The hollow steering handle of a walk-behind machine needs its front wall. The two side plates are 64 mm apart inside and taper towards the top; the end plate's underside is 480 mm above the hinge pin. A 9 mm control cable comes down inside and must leave forwards about 130 mm above the pin, through a push-on rubber edging that grips 5 mm of sheet. When the handle stands up, this wall also stops it against two fixed lugs, each 8 mm thick and 0.5 mm inside a side plate, which touch 14 to 28 mm below the pin. A spring and a 200 N push at 700 mm load that stop with about 8 kN. The handle is used outdoors; 200 a year.

One flat strip can close the handle, pass the cable and act as the stop. It is laser cut from 3 mm mild steel, 64 mm wide, and welded between the side plates.

It starts 28 mm below the pin so that it covers the lugs' contact, and ends 1 mm short of the end plate's level. The stop force of 8 kN does not bend the middle of the wall: each lug presses right beside a side plate, where the weld takes the load.

The cable window is 26 × 46 mm with 12 mm corners, round enough for the rubber edging to follow. It leaves 19 mm of sheet on either side, well over the 5 mm that the edging grips. The window is longer than it is wide because the cable leaves at a slant and moves as the handle folds. The edges of the outline and the window are broken by 0.3 mm.

The model, in CadQuery:

```python
"""Stem front."""

import cadquery as cq

SHEET = 3
EDGE_BREAK = 0.3  # brushed onto the cut edges that a hand meets
STEM = 480
STEM_HALF = 32

STEM_WALL_START = 28
STEM_WAY, STEM_WINDOW = 130, (26, 46, 12)

width, height, radius = STEM_WINDOW
window = (
    cq.Workplane("XY")
    .center(0, STEM_WAY)
    .rect(width, height)
    .extrude(SHEET)
    .edges("|Z")
    .fillet(radius)
)

result = (
    cq.Workplane("XY", origin=(0, -STEM_WALL_START, 0))
    .box(2 * STEM_HALF, STEM - 1 + STEM_WALL_START, SHEET, centered=(True, False, False))
    .cut(window)
    .faces("|Z")
    .edges()
    .chamfer(EDGE_BREAK)
)
```
